- Carries the shaft of a handwheel in the side wall of a cabinet, which is only 2 mm sheet.
- Datum: the wall's inner face, on the shaft's axis. The wall has a 36 mm hole there.
- Two 6004 bearings (20 × 42 × 12 mm) sit pressed on the shaft, either side of a 15 mm collar. The outer one ends level with the datum. They slide in and are bonded.
- Four M5 screws on a 40 mm square come from outside, through a 5 mm steel ring and the wall. They reach 9 mm past the datum.
- A belt pulley's hub begins 43 mm inside.
- Worst loads: 35 N at the handle, 98 mm outside the datum, and 88 N of belt pull, 62 mm inside, besides the belt's tension.
- Dry room air. 200 a year.

Two bearings must stay in line although the wall that carries them is thin. I turn the housing from aluminium 6061 bar, with one 42.02 mm bore for both bearings, so they share an axis without any fitting. It is anodised.

At worst the inner bearing presses with 35 × 104 / 27 + 88 × 56 / 27 = 320 N, before belt tension and the wheel's weight. On 42 × 12 mm that is 0.6 MPa, which aluminium carries easily.

The bore is 39.2 mm deep for a stack of 12 + 15 + 12 = 39 mm. A lip with a 36 mm opening holds the inner bearing's outer ring, and the wall's own 36 mm hole does the same at the other end. No retaining rings are needed.

The housing is 42 mm long, 1 mm short of the pulley. Its 70 mm face clamps the wall against the steel ring outside, which stiffens the sheet. That diameter leaves over 4 mm of metal on both sides of the M5 threads, which are 11 mm deep.

CAD program (FreeCAD, mm):

```python
"""Wheel housing, drawn from its inner end: z points out to the wall, and the datum, the wall's inner face, is at z = 42."""

import FreeCAD as App
import Part
from FreeCAD import Vector

Z, O = Vector(0, 0, 1), Vector(0, 0, 0)
PITCH = {3: 0.5, 4: 0.7, 5: 0.8, 6: 1, 8: 1.25, 10: 1.5}
CORE = {3: 2.5, 4: 3.3, 5: 4.2, 6: 5, 8: 6.8, 10: 8.5}

HOUSING_L, HOUSING_SCREWS = 42, [(y, z) for y in (-20, 20) for z in (-20, 20)]
SHAFT_SEAT = 42.02


def turned(d, length, edge=0.5):
    """A cylinder up from z = 0, chamfered at both ends."""
    body = Part.makeCylinder(d / 2, length)
    rims = [e for e in body.Edges if isinstance(e.Curve, Part.Circle)]
    return body.makeChamfer(edge, rims)


def rods(d, length, points=(O,), way=Z):
    return [Part.makeCylinder(d / 2, length, p, way) for p in points]


def tapped(d, depth, points=(O,), way=Z):
    """Blind threads, with the drill three pitches deeper."""
    return rods(CORE[d], depth + 3 * PITCH[d], points, way) + rods(d, depth, points, way)


p = turned(70, HOUSING_L)
holes = rods(36, HOUSING_L)
holes += rods(SHAFT_SEAT, HOUSING_L, [Vector(0, 0, 2.8)])
holes += tapped(5, 11, [Vector(x, y, HOUSING_L) for x, y in HOUSING_SCREWS], Vector(0, 0, -1))
for hole in holes:
    p = p.cut(hole)

result = p.removeSplitter()
Part.show(result)
```
